Flour, dough scraps and wash water fall through a slot in a machine's deck, right above a ball screw. Design the body of the drawer that catches them; its end and its front are separate pieces, welded on. 400 a year.

Heights are below the deck's top, lengths from the slot's left end. The slot is 52 mm wide and 340 long. The drawer rests in two notches, 73.5 mm wide, with their floors 79.5 down; the left one runs from -15.8 to -11, the right one from 351 to 355.8. It pulls out through the right wall, whose outer face is at 401.

A square frame travels along the slot and passes all round the drawer. Its opening is 79.4 mm wide, from 9.3 down to 88.7 down, with inside corners of 4.8 mm radius and screw heads 3.3 high on its floor. Nothing may touch it. The drawer may fill with water, about 2 kg, and is washed daily.

The drawer has to be wider than the slot, yet pass inside a moving frame. I make it 72 mm wide outside, which overlaps the slot by 10 mm on each side, slides in the 73.5 mm notches, and leaves 3.7 mm to the frame at each side.

Its floor rests 79.5 mm below the deck, nearly 6 mm above the frame's screw heads. The walls are 68.5 mm high, so their edges end 11 mm below the deck and the frame passes about 1.5 mm clear of them. Higher walls would rub; lower ones would let splashes over.

It is one plain channel of 0.76 mm stainless 304, 413 mm long, with two bends of 1 mm inside radius that wipe clean. Two kilograms of water hardly load walls that deep. The walls are nearly as high as the floor is wide, so the second bend needs a gooseneck punch, into whose throat the first wall can swing. Both ends stay open for the welded pieces. The channel reaches only 1 mm onto the left notch, so the welded end has to bear there too.

The model, in build123d:

```python
"""Crumb tray. It lies under the whole slot, catches flour, scraps and water, and keeps fingers from the ball screw.
The underside of its floor is at z = 0, 79.5 below the deck's top. The slot's middle line is at x = 0 and its left end at y = -186; +y points to the right wall."""

from build123d import *

G22 = 0.76
G20 = 0.91
PLATE_6 = 6.35
STAND_TOP = 540
ANGLE, ANGLE_WALL = 34.925, 3.175
BOX_Y = 432
DECK_Z = 688
BOX_Z = STAND_TOP - ANGLE + ANGLE_WALL
BASE_Z = BOX_Z + G20 + PLATE_6  # top of the base plate
Y = Vector(0, 1, 0)
Z = Vector(0, 0, 1)


def folded(corners, t, radius):
    """The section of a bent sheet: the corners of one of its faces, with the metal on the left; the inside radius of all bends, or of each."""
    points = [Vector(c) for c in corners]
    left = [Z.cross((b - a).normalized()) for a, b in zip(points, points[1:])]
    radii = radius if isinstance(radius, tuple) else (radius,) * (len(points) - 2)
    turns_left = [a.cross(b).Z > 0 for a, b in zip(left, left[1:])]
    shifts = [left[0], *((a + b) / (1 + a.dot(b)) for a, b in zip(left, left[1:])), left[-1]]
    other = [p + s * t for p, s in zip(points, shifts)]
    with BuildSketch() as section:
        with BuildLine():
            FilletPolyline(*points, radius=[r + t * turn for r, turn in zip(radii, turns_left)])
            FilletPolyline(*other, radius=[r + t * (not turn) for r, turn in zip(radii, turns_left)])
            Line(points[0], other[0])
            Line(points[-1], other[-1])
        make_face()
    return section.sketch


TRAY_Y = BOX_Y - 2 * G20
SHEET_R = 1
CRUMB_W, CRUMB_FROM, CRUMB_Z, CRUMB_TOP = 72, -198, BASE_Z + 93, DECK_Z - 11  # the drawer under the slot


def crumb_section():
    half, high = CRUMB_W / 2, CRUMB_TOP - CRUMB_Z
    return folded([(-half, high), (-half, 0), (half, 0), (half, high)], G22, SHEET_R)


with BuildPart() as p:
    extrude(Plane.XZ.offset(-CRUMB_FROM) * crumb_section(), TRAY_Y / 2 - CRUMB_FROM, dir=Y)

result = p.part
```
